The electronics end of a robot joint needs a cap. People work beside the arm and may be touched by it, and a fabric cover is drawn over the cap, so nothing on it may catch or cut. It must keep out dust and splashes and come off for service.

Heights are from the end face of the joint's barrel, outward positive. The barrel is 114 mm outside and 110 mm in the bore. A groove in the bore, from −3.5 to −1.5 mm, has a floor 112.1 mm across and holds an O-ring of 1.5 mm cord. Three posts with M3 threads end at +4.3 mm, on a radius of 48.5 mm at 120° spacing. Their screws have nylon washers under the heads, 7 mm across and 0.5 mm thick. Wires arch up to +11 mm inside.

It carries no joint load, only knocks. Quantity: 12,000 a year.

Sealing and a soft outer shape decide this part. It is injection moulded in PC-ABS, which takes knocks and pays for its mould at 12,000 a year.

A lip 109.7 mm across and 6.5 mm long enters the barrel. Between lip and groove floor the O-ring has 1.2 mm, so its 1.5 mm cord is squeezed by a fifth. The lip's nose tapers at 20° over 1.6 mm to ride over the ring without cutting it.

The cap rests on the three posts, and its rim stays 0.5 mm off the barrel, so the posts alone set its height. At each post a scallop sinks the screw to a 2 mm floor, where its nylon washer closes the hole. The head then lies well below the top, clear of the fabric.

The top is 2.5 mm thick and 16 mm above the barrel's face, which leaves 2.5 mm over the wires. A 15 mm radius rounds its edge, wide enough to take in the scallops' mouths with their own rounding. Left sharp, these mouths and the rim's outer edge could catch the fabric or a hand, so the mouths are rounded by 1 mm and the rim by 0.5 mm. The corners round each scallop's floor have a radius of 1 mm too, so that the mouth's rounding runs on unbroken. The scallop is 9.6 mm wide at its floor, which leaves 7.6 mm of flat between these corners for the 7 mm washer.

CAD program (build123d, mm):

```python
"""Large cap. Z runs outward along the joint's axis; the barrel's end face, from which the brief measures, is at Z = 54."""

from math import cos, hypot, pi, radians, sin, tan
from types import SimpleNamespace as Sizes
from build123d import *

SHOULDER_HEIGHT = 162.5
UPPER_ARM = 425
FOREARM = 392.2
UPPER_PLANE = 138  # sideways from the base axis
FORE_PLANE = 7
WRIST_PLANE = 133.3
WRIST_LINK = 99.7
TOOL_LINK = 99.6
UPPER_ANGLE = 58.5  # above level
FORE_ANGLE = -21
WRIST_ANGLE = 8
TOOL_LEAN = 8
LARGE = Sizes(
    name="Large", r=58, front=-61, rear=54, top=70, cap_rim=15, out=-70, port=68,
    rim_d=98, neck_d=88, rim_tip=3, port_d=76, pilot=3, dowel_d=4, dowel_r=41.5,
    clamp_w=16, clamp_d=110, clamp_m=4, clamp_screw_r=54, clamp_lug=12, clamp_grip=8, clamp_screw=16,
    seal_d=108, seal_w=4, web=(-68.5, -59), out_m=6, out_n=8, out_r=25, out_screw=16, out_pilot_d=24,
    gear_d=106, gear=(-52, -36, -30, -18), race_d=80, spline_d=84, cup_d=63, cup_length=32, cup_boss_d=40, cam_w=10, gear_m=4, gear_n=12, gear_r=48.5, gear_screw=30,
    bulkhead=(-17, -13), hub_d=45, shaft_seal=(32, 4), bearing=(25, 37, 7), race_split=29, bearing_z=(-12, 15),
    stator_d=85, stack=(-4, 14), heads=(56, 80, 4), rotor_d=52, rotor_seat_d=27, sleeve_wall=3.5, plate=(20.5, 24.5),
    shaft_bore=16.6, tube_d=15.875, tube_bore=9.4, tube_seat_d=14, guide=(8.6, 6), lead_slot=16, window=(28, -8, 34), post_r=48.5, pin_r=46.3, coil_r=46, coil_hole_d=2.4, star_r=43.5, star_arm=8.5,
    encoder_d=34.5, board_r=52.5, notch=(45, 28), cap_post=6, cap_bore=110, cap_seal=109, bundle=3.4, grip=2.8, tie_w=8, tab_r=46.5, star_seat_d=20, clutch_d=28,
    band_d=113, slide_r=62, cord_d=4, cam_d=22, cam_flat=0.8, nose_seal=(20, 28, 4), ring_seat_d=19, tube_thread=(12, 0.75), nut_af=15, poles=1.5,
)
SMALL = Sizes(
    name="Small", r=37.5, front=-45.5, rear=37, top=56, cap_rim=10, out=-52.7, port=47,
    rim_d=60, neck_d=53, rim_tip=2.2, port_d=44, pilot=2.5, dowel_d=3, dowel_r=24.6,
    clamp_w=12, clamp_d=69, clamp_m=3, clamp_screw_r=33.4, clamp_lug=9, clamp_grip=6, clamp_screw=12,
    seal_d=70, seal_w=3, web=(-51, -45), out_m=3, out_n=8, out_r=15, out_screw=10, out_pilot_d=16,
    gear_d=68, gear=(-39, -28, -24, -16), race_d=48, spline_d=50, cup_d=36, cup_length=23, cup_boss_d=23, cam_w=7, gear_m=3, gear_n=8, gear_r=30.5, gear_screw=20,
    bulkhead=(-15, -12), hub_d=31, shaft_seal=(23, 3), bearing=(17, 26, 5), race_split=20.1, bearing_z=(-11.5, 5.2),
    stator_d=50, stack=(-5.5, 4.5), heads=(33, 45, 3), rotor_d=30, rotor_seat_d=18.5, sleeve_wall=3, plate=(10, 13),
    shaft_bore=11.7, tube_d=11.112, tube_bore=5.7, tube_seat_d=9.5, guide=(5, 5), lead_slot=9, window=(18, -7, 18), post_r=29.5, pin_r=28.8, coil_r=27.3, coil_hole_d=2.2, star_r=25, star_arm=5.5,
    encoder_d=30, board_r=33.5, notch=(27.5, 20), cap_post=6, cap_bore=69.6, cap_seal=69, bundle=2.1, grip=1.8, tie_w=5, tab_r=27.5, star_seat_d=15, clutch_d=22,
    band_d=73, slide_r=40, cord_d=3, cam_d=15, cam_flat=0.4, nose_seal=(14, 20, 3), ring_seat_d=14, tube_thread=(8, 0.5), nut_af=10, poles=1.28,
)
DRAFT = 1  # degrees
REAR_WALL = 2.2
POST_ANGLES = (60, 180, 300)  # standoffs, from the side port
STAR_T = 1.21
THRUST_T = 0.91
LINING_T = 0.5
CLUTCH_SPRING_W = 1.8
PIN_STROKE = 3
BOARD_T, BRACKET_T = 1.6, 1.21
BOARD_POST = 13
BRACKET_POST = 12
MOTOR_RING_W, OUTPUT_RING_W, RING_NUT_W = 2, 3, 2
POLE_PAIRS, TRACK_GAP = 32, 3.6  # of a ring's master track; from it inward to the nonius track
READER_GAP = 1.3  # from a magnet ring to the board: 0.9 of reader and 0.4 of air
MOTOR_SHIM, OUTPUT_SHIM = 0.6, 1  # under the magnet rings; chosen for each joint, within 0.5 and 0.8 of these
GUIDE = Sizes(head=4, spigot=4, rim=1.2, press=0.1, limits=(-0.04, 0.07))  # the bell mouth of a cable tube; its spigot is tight at both limits
SLIDE = Sizes(wall=1.4, collar=8, skirt=12, lip=0.7, bead=0.5, groove_w=2, slit=3.4, slit_lean=3)  # the suit's slide ring
CAP_WALL = 2.5
CAP_LIP = (1.6, 6.5)
CAP_FLOOR = 2
CAP_GAP = 0.5
CAP_SCALLOP = 9.6  # leaves a flat floor for the washer between the rounded corners
CAP_MOUTH, CAP_CORNER, CAP_EDGE = 1, 1, 0.5  # radii: of the scallops' mouths, round their floors, and of the rim's outer edge
CAP_FIT, CAP_LEAD_IN = 0.3, (1.6, 20)  # the lip's clearance; length and angle of its nose
SEAL_GLAND = 1.2
WRIST_EXTENSION = WRIST_PLANE - FORE_PLANE - WRIST_LINK
CLEAR = {2: 2.4, 3: 3.4, 4: 4.5, 6: 6.6}
for j in (LARGE, SMALL):
    j.preload_d = (j.shaft_seal[0] - 1, j.bearing[1] - 0.3)
    j.preload_z = j.bearing_z[1] + j.bearing[2]
    j.star_z = j.plate[1] + PIN_STROKE + 0.5
    j.lining_z = (j.star_z - LINING_T, j.star_z + STAR_T)
    j.spring_z = j.lining_z[0] - THRUST_T - CLUTCH_SPRING_W
    j.thrust_z = (j.spring_z - THRUST_T, j.lining_z[0] - THRUST_T, j.lining_z[1] + LINING_T)
    j.clip_z = j.thrust_z[2] + THRUST_T
    j.fence_z = j.star_z + STAR_T + 2
    j.board_z = j.plate[1] + BOARD_POST
    j.bracket_z = j.board_z + BOARD_T + BRACKET_POST
    j.cap_z = j.bracket_z + BRACKET_T + j.cap_post
    j.rear_r = j.r - j.rear * tan(radians(DRAFT))
    j.ring_z = j.board_z + BOARD_T + READER_GAP
    j.shim_z = (j.board_z - READER_GAP - MOTOR_RING_W - MOTOR_SHIM, j.ring_z - OUTPUT_SHIM)
    j.tube_top = j.ring_z + OUTPUT_RING_W + RING_NUT_W + 1.3
    j.reader_r = POLE_PAIRS * j.poles / pi - TRACK_GAP / 2
    j.cam_z = (j.gear[3] - 1 - j.cam_w, j.gear[3] - 1)
    j.nose_z = j.gear[1] + 2 - j.nose_seal[2]
    j.band_z = -j.rim_d / 2 - 2
    j.gland_d = j.cap_bore - CAP_FIT + 2 * SEAL_GLAND
    j.tube_seat_z = (j.web[0] + GUIDE.spigot + 0.5, j.nose_z - 2.5)
    j.gap_r = (j.stator_d / 2 + j.sleeve_wall + j.rear_r - REAR_WALL) / 2 - 0.3  # the wires' way, between stator sleeve and barrel
LARGE.clip, SMALL.clip = (19, 1.2), (14.3, 1)  # DIN 471: groove and thickness
LARGE.clip_back, SMALL.clip_back = 2.6, 2.2
LARGE.sockets = {"port": (30, -13, 180), "motor": (13.35, 29, 270), "tube": (-16, -28, 240), "brake": (-37, 18, 65), "wrist": (4, -35, 0), "heat": (35, 9.5, 90)}
SMALL.sockets = {"port": (18.5, -9, 90), "motor": (18.5, 8, 90), "tube": (-10.5, -18, 150), "brake": (-16.5, 9, 60)}
ELBOW_FACE = -(UPPER_PLANE - FORE_PLANE + LARGE.out)
TOOL_D = 75
SUIT_GAP = 0.2
HEM_TAPE = Sizes(w=6, t=1)
LARGE.hem_r, SMALL.hem_r, CUFF_R = (r + SUIT_GAP + HEM_TAPE.t for r in (LARGE.slide_r, SMALL.slide_r, TOOL_D / 2))
for j in (LARGE, SMALL):
    j.collar_d = j.band_d + 2 * SLIDE.wall
    j.mouth_r = j.collar_d / 2 + j.cord_d + SUIT_GAP


def slope(length, angle=DRAFT):
    return abs(length) * tan(radians(angle))


def polar(r, angle, z=0):
    return Vector(r * cos(radians(angle)), r * sin(radians(angle)), z)


def corners(points):
    """A closed outline in which a third number chamfers that corner; a negative one is left for outline() to round."""
    out = []
    for before, p, after in zip(points[-1:] + points[:-1], points, points[1:] + points[:1]):
        if len(p) > 2 and p[2] > 0:
            out += [tuple(p[i] + (q[i] - p[i]) * p[2] / hypot(q[0] - p[0], q[1] - p[1]) for i in (0, 1)) for q in (before, after)]
        else:
            out.append(tuple(p[:2]))
    return out


def outline(points, plane=Plane.XZ):
    flat = corners(points)
    turn = sum(a[0] * b[1] - a[1] * b[0] for a, b in zip(flat, flat[1:] + flat[:1]))
    with BuildSketch(plane) as sketch:
        Polygon(*(flat if turn > 0 else flat[::-1]), align=None)
        for p in points:
            if len(p) > 2 and p[2] < 0:
                fillet(sketch.vertices().sort_by_distance((p[0], p[1], 0))[0], -p[2])
    return sketch.sketch


def turned(points):
    with BuildPart() as piece:
        revolve(outline(points), Axis.Z)
    return piece.part


def lug(angle, centre, end, width, root, tip, draft=1.5):
    """A round-nosed pad from radius centre to a flat end, width across at its tip and wider at its root."""
    way = 1 if end > centre else -1
    with BuildPart() as piece:
        for z, w in ((root, width + 2 * slope(tip - root, draft)), (tip, width)):
            with BuildSketch(Plane((0, 0, z), x_dir=polar(1, angle), z_dir=(0, 0, 1))):
                with BuildLine():
                    Polyline((centre, w / 2), (end, w / 2), (end, -w / 2), (centre, -w / 2))
                    ThreePointArc((centre, -w / 2), (centre - way * w / 2, 0), (centre, w / 2))
                make_face()
        loft(ruled=True)
    return piece.part


def plain(at, along, d, depth, sink=0):
    return Sizes(kind="plain", at=Vector(at), along=Vector(along), d=d, depth=depth, drill=d, drill_depth=depth, sink=sink)


def drill(holes):
    """Cuts holes, each with its drill's point, into the part being built."""
    for h in holes:
        mouth = [(h.sink / 2, -0.5), (h.sink / 2, 0), (h.d / 2, (h.sink - h.d) / 2)] if h.sink else [(h.d / 2, -0.5)]
        step = [(h.drill / 2, h.depth), (h.drill / 2, h.drill_depth)] if h.drill < h.d else []
        bit = turned([(0, -0.5), *mouth, (h.d / 2, h.depth), *step, (0, h.drill_depth + 0.3 * h.drill)])
        add(Plane(h.at, z_dir=h.along).location * bit, mode=Mode.SUBTRACT)


def port_frame(j):
    return Plane((j.port, 0, 0), x_dir=(0, 0, 1), z_dir=(1, 0, 0)).location


def frame(origin, x, z):
    return Plane(origin, x_dir=x, z_dir=z).location


def rising(angle):
    return Vector(cos(radians(angle)), 0, sin(radians(angle)))


AWAY, UP = Vector(0, 1, 0), Vector(0, 0, 1)
UPPER_WAY, FORE_WAY, WRIST_WAY = rising(UPPER_ANGLE), rising(FORE_ANGLE), rising(WRIST_ANGLE)
TOOL_BACK = rising(WRIST_ANGLE + 90) * cos(radians(TOOL_LEAN)) - AWAY * sin(radians(TOOL_LEAN))
SHOULDER_AT = Vector(0, -UPPER_PLANE, SHOULDER_HEIGHT)
ELBOW_AT = SHOULDER_AT + UPPER_WAY * UPPER_ARM
FORE_AT = ELBOW_AT + AWAY * (UPPER_PLANE - FORE_PLANE)
WRIST_1_AT = FORE_AT + FORE_WAY * FOREARM
WRIST_2_AT = WRIST_1_AT - AWAY * (WRIST_PLANE - FORE_PLANE)
WRIST_3_AT = WRIST_2_AT + WRIST_WAY * WRIST_LINK
J1 = frame(UP * SHOULDER_HEIGHT, -AWAY, UP)
J2 = frame(SHOULDER_AT, UPPER_WAY, -AWAY)
J3 = frame(ELBOW_AT, -UPPER_WAY, -AWAY)
J4 = frame(WRIST_1_AT, -FORE_WAY, AWAY)
J5 = frame(WRIST_2_AT, AWAY, -WRIST_WAY)
J6 = frame(WRIST_3_AT, -WRIST_WAY, TOOL_BACK)
ELBOW = frame(FORE_AT, FORE_WAY, AWAY)
FLIP = Rot(180, 0, 0)


def lift(z):
    return Pos(0, 0, z)


TOOL = J6 * Rot(0, 0, -90) * lift(-TOOL_LINK)
LARGE.joints, SMALL.joints = (J1, J2, J3), (J4, J5, J6)
LARGE.ports, SMALL.ports = ([place * port_frame(j) for place in j.joints] for j in (LARGE, SMALL))
LARGE.outputs = (J1, LARGE.ports[0] * lift(-LARGE.out), ELBOW * lift(ELBOW_FACE) * FLIP * Rot(0, 0, 90) * lift(-LARGE.out))
SMALL.outputs = (SMALL.ports[1] * lift(WRIST_EXTENSION - SMALL.out), SMALL.ports[2] * lift(-SMALL.out), TOOL * lift(TOOL_LINK))
LARGE.seams = (J1 * lift(LARGE.out), *LARGE.ports, LARGE.outputs[2] * lift(LARGE.out))
SMALL.seams = (*SMALL.ports, SMALL.outputs[2] * lift(SMALL.out))
j = LARGE

rim, lip = j.rear + CAP_GAP, (j.cap_bore - CAP_FIT) / 2
tip, nose = rim - CAP_LIP[1], lip - slope(CAP_LIP[1], 0.5)
with BuildPart() as piece:
    revolve(outline([(0, tip), (nose - slope(*CAP_LEAD_IN), tip), (nose, tip + CAP_LEAD_IN[0]), (lip, rim),
                     (j.rear_r, rim, -CAP_EDGE), (j.rear_r - slope(j.top - rim, 2), j.top, -j.cap_rim), (0, j.top)]), Axis.Z)
    with BuildPart(mode=Mode.SUBTRACT):
        inside = lip - CAP_LIP[0]
        revolve(outline([(0, tip - 0.5), (inside, tip - 0.5), (inside - slope(j.top - rim), j.top - CAP_WALL, CAP_WALL - j.cap_rim), (0, j.top - CAP_WALL)]), Axis.Z)
        add([lug(a, j.post_r, j.r, CAP_SCALLOP + 2 * CAP_FLOOR, j.top, j.cap_z) for a in POST_ANGLES], mode=Mode.SUBTRACT)
    with BuildPart(mode=Mode.SUBTRACT) as scallops:
        add([lug(a, j.post_r, j.r + 1, CAP_SCALLOP, j.top + 1, j.cap_z + CAP_FLOOR) for a in POST_ANGLES])
        fillet(scallops.edges().group_by(Axis.Z)[0], CAP_CORNER)
    # Each scallop's mouth is a closed loop in the top's rounded edge, and must not catch fabric or hands
    shoulder = piece.faces().filter_by(GeomType.TORUS).sort_by(SortBy.AREA)[-1]
    fillet([edge for mouth in shoulder.inner_wires() for edge in mouth.edges()], CAP_MOUTH)
    drill([plain(polar(j.post_r, a, j.cap_z), (0, 0, 1), CLEAR[3], CAP_FLOOR + 1) for a in POST_ANGLES])

result = piece.part
```
